A robot arm shows its state by a green glow round its foot. Design the window over the light.

Heights are from a shoulder on the foot, 180 mm in diameter. Above it the foot is a 175 mm cylinder. An LED strip (green, 2 W, 5 mm high) is let into that cylinder from 2 to 7 mm up and does not stand out of it. A rubber band, 180 mm outside, begins 9.2 mm up.

The window must spread the light evenly to all sides and keep dust off the strip. It goes on from above, before the next joint is fitted. It bears no load, but gets wiped with a damp cloth. Keep within 185 mm diameter. We need 150 a year.

Nothing stands in the way from above at that stage, so the window can be a closed ring without a joint that would show as a dark line.

For 150 a year I print it in translucent green resin, which needs no mould. The section is a plain rectangle. The bore of 175.3 mm slips over the cylinder with 0.15 mm all round, which glue fills. The 9 mm height covers the LED strip with 2 mm to spare above and below, and leaves 0.2 mm under the rubber band.

Outside it measures 181 mm, so it stands 0.5 mm proud of shoulder and band and can be seen from a low angle. The wall comes to 2.85 mm, which is stiff enough to handle as a loose ring.

The model, in CadQuery:

```python
"""Light ring."""

import cadquery as cq

LARGE = dict(d=180, rebate=175)
LIGHT_H = 9

diffuser = (
    cq.Workplane("XY")
    .circle((LARGE["d"] + 1) / 2)
    .circle((LARGE["rebate"] + 0.3) / 2)
    .extrude(LIGHT_H)
)

result = diffuser
```
